We need a small coupling between a gearmotor's shaft and a wheel hub; four to a rover, 1,200 a year.

Measured from the gearbox face, the 6 mm shaft ends at 22 mm, and its last 12 mm have a flat that leaves 5.4 mm. The hub is aluminium. It begins at 7.5 mm and surrounds the shaft with a 15 mm journal that has a groove down to 14.3 mm. The hub runs in its own bearings, and its axis may lie up to 0.1 mm off the shaft's. The coupling must pass torque in both directions and none of the wheel's weight.

The hub's socket will be cut to suit your shape, but keep at least 1 mm of wall under the groove. Torque reaches 1.15 N m and reverses often.

A loose hexagon passes torque both ways and lets two axes lie slightly apart. I choose 10 mm across flats. In a socket of 10.2 mm it has 0.1 mm all round for the offset, and the socket's corners, 11.8 mm across, leave 1.26 mm of hub under the groove.

Hexagon bar comes to size, so the piece is only sawn, faced, chamfered and drilled. A broach then cuts the D-shaped bore, 6 mm with 5.42 over the flat, which is 0.02 mm more than the shaft. It is 11 mm long and so sits wholly on the 12 mm flat.

At 1.15 N m the edge of the flat sees about 100 MPa, back and forth. Steel stands that, with retaining compound to keep the flat from fretting, and 11SMnPb30 cuts cleanly under the broach. The chamfers of 1 mm on the outer corners find the socket when the hub is pushed on blind. A countersink at one end of the bore does the same for the shaft.

The model, in CadQuery:

```python
"""Drive dog.

z = 0 is the countersunk end, which faces the gearbox and lies 10.5 mm from its face; z runs toward the shaft's tip.
"""

import math

import cadquery as cq

SHAFT_D = 6
SHAFT_FLAT = 5.4
FLAT_L = 12
DOG_AF = 10
DOG_D = 11.6  # over the corners
DOG_CHAMFER = 1
DOG_L = FLAT_L - 1
DOG_FLAT = SHAFT_FLAT + 0.02

hexagon = cq.Workplane("XY").polygon(6, DOG_AF / math.cos(math.pi / 6)).extrude(DOG_L)

bore = (
    cq.Workplane("XY")
    .circle(SHAFT_D / 2)
    .extrude(DOG_L)
    .cut(cq.Workplane("XY").center(0, DOG_FLAT).rect(SHAFT_D, SHAFT_D).extrude(DOG_L))
)

countersink = cq.Solid.makeCone(SHAFT_D / 2 + 0.4, 0, SHAFT_D / 2 + 0.4)

dog = (
    cq.Workplane("XY")
    .circle(DOG_D / 2)
    .extrude(DOG_L)
    .edges("%CIRCLE")
    .chamfer(DOG_CHAMFER)
    .intersect(hexagon)
    .cut(bore)
    .cut(countersink)
)

result = dog
```
